Under water, the tail of a two-wheeled pool cleaner must be held up by at least 0.7 N of lift, about 60 mm behind the axle, against the reaction of its drive. The float sits in a pocket that measures 105.2 mm across and 26.6 mm fore and aft at its rim, with 36.7 mm between the floor and two ribs of the cover above. It must not rattle or shift, and stays wet in chlorinated water for months; 40,000 a year.

The pocket holds little more than 100 cm³, so nearly all of it must be used. A block of closed-cell foam, 106 x 37 x 27 mm, is a little larger than the pocket in every direction. The foam gives by a few tenths of a millimetre, which holds it without screws or glue.

Three recesses, 8 mm deep, are let into one face. What remains displaces about 90 cm³, or 0.9 N; a foam of 100 kg/m³ takes less than 0.1 N of that, so the lift stays above 0.7 N. Closed cells matter more than strength here, because a float that soaks up water fails without anyone seeing it.

It is foamed in a mould that parts at the flat back. The sides lean by 1 degree, and the edges of the other face are rounded to 2.5 mm, which helps the block into its pocket.

The part in CadQuery (millimetres):

```python
"""Body float. Foam block in the rear pocket; it rights the cleaner. Drawn lying on its flat back: in the pocket, y runs up and z forward."""

import cadquery as cq

BODY_FLOAT = (106, 27, 37)


def oblong(u, v, radius):
    return cq.Sketch().rect(u, v).vertices().fillet(radius)


length, depth, height = BODY_FLOAT
block = (
    cq.Workplane("XY", origin=(0, height / 2, 0))
    .placeSketch(oblong(length, height, 3))
    .extrude(depth, taper=1)
    .faces(">Z")
    .edges()
    .fillet(2.5)
)
for x0, x1 in ((-46, -28), (-20, 20), (28, 46)):
    pocket = (
        cq.Workplane("XY", origin=((x0 + x1) / 2, height / 2, depth))
        .placeSketch(oblong(x1 - x0, height - 14, 6))
        .extrude(-8, taper=3)
    )
    block = block.cut(pocket)

result = block
```
